Soften the landing of an air cylinder's stroke stop. The stop is an aluminium sleeve, 32 mm in diameter, that closes on the rear cover with 1,056 N, after stopping up to 27.5 kg at 150 mm/s.

From the sleeve's front face, its seat is 21 mm in diameter and 4 mm deep, opened to 22 mm over the rear 2 mm. A 17 mm bore continues behind. A 16 mm rod passes through and must not be touched.

The cover offers a flat ring from 20.1 to 27 mm in diameter. Inside that ring, the lip of a rod wiper lies only 0.2 mm below the surface and must not be pressed. The part should stay on when handled, yet be replaceable. Expect grease and -10 to 60 °C; 3,000 are needed each year.

TPU of 95 Shore A takes repeated blows and grease. On the cover's ring it bears about 242 mm², or 4.4 MPa at full thrust. The pad is 30 mm in diameter and 5.5 mm thick; how it lasts at 0.31 J a blow is to be tested.

Inside 20.5 mm diameter its face slopes back, to 1 mm deep at the bore, which keeps it off the wiper. The bore, at least 17 mm, clears the rod by 0.5 mm all round.

A hub 21 mm in diameter and 4 mm long fits the seat. Its 21.8 mm bead snaps into the wider part, so the buffer stays on without glue and can be pulled out.

The bead is an undercut in the injection mould. The bore widens from 17 to 17.4 mm towards the face, so its pin draws out first, and the hub can then bend inward as it is ejected. The outer rim has 1° of draft.

The model, in FreeCAD:

```python
"""Stop buffer."""

from math import radians, tan
import FreeCAD as App
import Part
from FreeCAD import Vector

EDGE = 0.3  # broken edges and small lead-ins
LEAD_IN = 0.5
BUFFER_D, BUFFER_T = 30, 5.5  # 95 Shore A
BUFFER_SINK_D, BUFFER_SINK = 20.5, 1  # keeps its face off the rod's wiper
BUFFER_BORE, BUFFER_HUB_D, BUFFER_HUB_L = 17, 21, 4
BUFFER_BEAD_D, BUFFER_BEAD_W, BUFFER_DRAFT = 21.8, 2, 1
BUFFER_MOUTH_D = BUFFER_BORE + 0.4  # the bore widens toward the face, so that its pin draws out before the bead is stripped


def half_section(*points):
    """The face for a revolve about Z, from (diameter, z) points."""
    corners = [Vector(d / 2, 0, z) for d, z in points]
    return Part.Face(Part.makePolygon(corners + corners[:1]))


def rims(part, *places):
    """The circular edges at the given (diameter, z) places."""
    circles = [e for e in part.Edges if isinstance(e.Curve, Part.Circle)]
    return [e for e in circles for d, z in places if abs(2 * e.Curve.Radius - d) < 1e-3 and abs(e.Curve.Center.z - z) < 1e-3]


lean = 2 * tan(radians(BUFFER_DRAFT))  # on the diameter, for each mm along the pull
bead = BUFFER_HUB_L - BUFFER_BEAD_W
buffer = half_section(
    (BUFFER_MOUTH_D, BUFFER_SINK - BUFFER_T), (BUFFER_SINK_D, -BUFFER_T), (BUFFER_D - lean * BUFFER_T, -BUFFER_T), (BUFFER_D, 0),
    (BUFFER_HUB_D, 0), (BUFFER_HUB_D, bead), (BUFFER_BEAD_D, bead + LEAD_IN), (BUFFER_HUB_D - EDGE, BUFFER_HUB_L), (BUFFER_BORE, BUFFER_HUB_L),
).revolve(Vector(0, 0, 0), Vector(0, 0, 1), 360)
buffer = buffer.makeFillet(LEAD_IN, rims(buffer, (BUFFER_D - lean * BUFFER_T, -BUFFER_T)))

result = buffer
Part.show(result)
```
